Please design a face seal for the 6 mm air lines in a robot tool changer. It stays in the wrist half, and the tool half presses a flat metal face against it.

Heights are from the wrist half's face. The seat has a 13 mm mouth and is 2.5 mm deep. Its lowest 1.3 mm is undercut to 14.6 mm. The 6 mm passage opens in the middle of its floor. The tool's face stops 0.2 mm away, with a 6 mm hole in line.

The air is at up to 6.5 bar. The seal mustn't come away with the tool when the halves part, and it is to be replaced from the front without taking anything apart.

Conditions are 300,000 dockings, traces of grease and -35 to 80 °C. There are four in each of 300 changers a year: 1,200 seals.

The seat's undercut can hold the seal without glue or a retaining ring. A foot 14.6 mm across and 1.3 mm high snaps in past the 13 mm mouth, with 0.8 mm of rubber held under the metal all round. It can be pried out again from the front.

NBR suits greasy air and 80 °C, but common grades grow too stiff to seal at -35 °C. The seal needs a low-temperature grade, with little acrylonitrile, which still stands traces of grease. The shape comes from a small compression mould. The mould parts at the foot's shoulder, so no flash forms on the sealing bead.

The bead stands 0.8 mm out of the face. The tool stops at 0.2 mm, so it squeezes the seal by 0.6 mm, which is 18% of the 3.3 mm height. The bead's top is a flat ring 1 mm wide with sloping sides.

Outside the bead the rim lies 0.3 mm below the metal face. The squeezed rubber bulges into that space; with a flush rim it would be forced into the 0.2 mm gap.

The 6 mm bore continues the passage without a step.

The model, in build123d:

```python
"""Small air seal."""

from collections import namedtuple
from build123d import *

Bore = namedtuple("Bore", "d depth")
Groove = namedtuple("Groove", "d top width")
PILOT_BORE = 6
PILOT_SEAT = Bore(13, 2.5)
BEAD_H = 0.8
BEAD_SUNK = 0.3
SEAL_FOOT, SEAL_FOOT_H = 0.8, 1.3  # a port seal's foot snaps into an undercut of its seat


def foot_groove(seat):
    return Groove(seat.d + 2 * SEAL_FOOT, SEAL_FOOT_H - seat.depth, SEAL_FOOT_H)


def turned(profile):
    """A solid of revolution about z, from (diameter, z) corners."""
    with BuildPart() as part:
        with BuildSketch(Plane.XZ):
            Polygon(*[(d / 2, z) for d, z in profile], align=None)
        revolve(axis=Axis.Z)
    return part.part


seat = PILOT_SEAT
bore = PILOT_BORE

(foot, instep, _), sunk = foot_groove(seat), -BEAD_SUNK

result = turned([(bore, -seat.depth), (foot, -seat.depth), (foot, instep), (seat.d, instep), (seat.d, sunk),
               (bore + 5, sunk), (bore + 3.5, BEAD_H), (bore + 1.5, BEAD_H), (bore, sunk)])
```
